Behind a trumpet's valves, the air has to turn back towards the bell. This piece joins two parallel pipes 74.05 mm apart. The lower joint is a ferrule with a 13.05 mm bore that laps 4 mm over the piece. The upper joint lies 14 mm further back; there a leg 13 mm in diameter is brazed on by a spigot, 12.3 mm across and 4.9 mm long, and the seam should vanish when buffed.

Along the centreline the air travels 142 mm between the joints, in an 11.7 mm bore without kinks. Wet breath passes through it. The workshop makes 1,200 trumpets a year and can bend tube on a mandrel.

The pipes' spacing fixes the bend at a 37 mm centreline radius, nearly three tube diameters, so ordinary mandrel bending keeps the bore open. The half turn uses 116 mm of the 142 mm. The remaining 26 mm become straight ends of 20 mm below and 6 mm above, which also gives the 14 mm step between the joints.

The tube is soft C260 brass, 13 mm outside with a 0.65 mm wall. It enters the lower ferrule as it is, with 0.05 mm of play for solder. The upper end is reamed to 12.35 mm for 5 mm to take the spigot. That leaves about 0.33 mm of wall, backed by the spigot inside it, and both outsides meet flush at 13 mm. The outside is silver plated.

CAD program (FreeCAD, mm):

```python
"""Bow. The lower pipe lies on the x axis and the upper one towards +y; +x points back, away from the bell.
The origin is where the lower straight end meets the bend."""

from math import cos, hypot, radians, sin
import FreeCAD as App
import Part
from FreeCAD import Vector

TUBE, WALL = 12.7, 0.5
BORE = TUBE - 2 * WALL
DRAWN = 13  # the bow's own tube: the same bore with a thicker wall
PLAY = 0.05  # on diameter: slides and machined solder laps
SPIGOT_D, SPIGOT_L = 12.3, 5  # diameter of the upper leg's spigot, and depth of its seat in the bow
LOW = 43.5
KNUCKLE = 30
KNUCKLE_R = 20
KNUCKLE_LEAD = 7.5
KNUCKLE_Y = KNUCKLE_LEAD * sin(radians(KNUCKLE)) + KNUCKLE_R * (1 - cos(radians(KNUCKLE)))
BOW_X = -127
BELL_Y, BELL_Z = 21.5, 116
BOW_R = hypot(BELL_Z - LOW, BELL_Y - KNUCKLE_Y) / 2
BOW_JOINT_X = -107
TAPER_X = -121

start = BOW_X - BOW_JOINT_X
tail = TAPER_X - BOW_X
X = Vector(1, 0, 0)


def rod(diameter):
    """Along x from start, a bend toward +y, and a straight tail."""
    r = diameter / 2
    lower = Part.makeCylinder(r, -start, Vector(start, 0, 0), X)
    disc = Part.Face(Part.Wire(Part.makeCircle(r, Vector(0, 0, 0), X)))
    bend = disc.revolve(Vector(0, BOW_R, 0), Vector(0, 0, 1), 180)
    upper = Part.makeCylinder(r, tail, Vector(-tail, 2 * BOW_R, 0), X)
    return lower.multiFuse([bend, upper])


bow = rod(DRAWN).cut(rod(BORE))

spigot = Part.makeCylinder((SPIGOT_D + PLAY) / 2, SPIGOT_L, Vector(-tail, 2 * BOW_R, 0), X)

result = bow.cut(spigot)
Part.show(result)
```
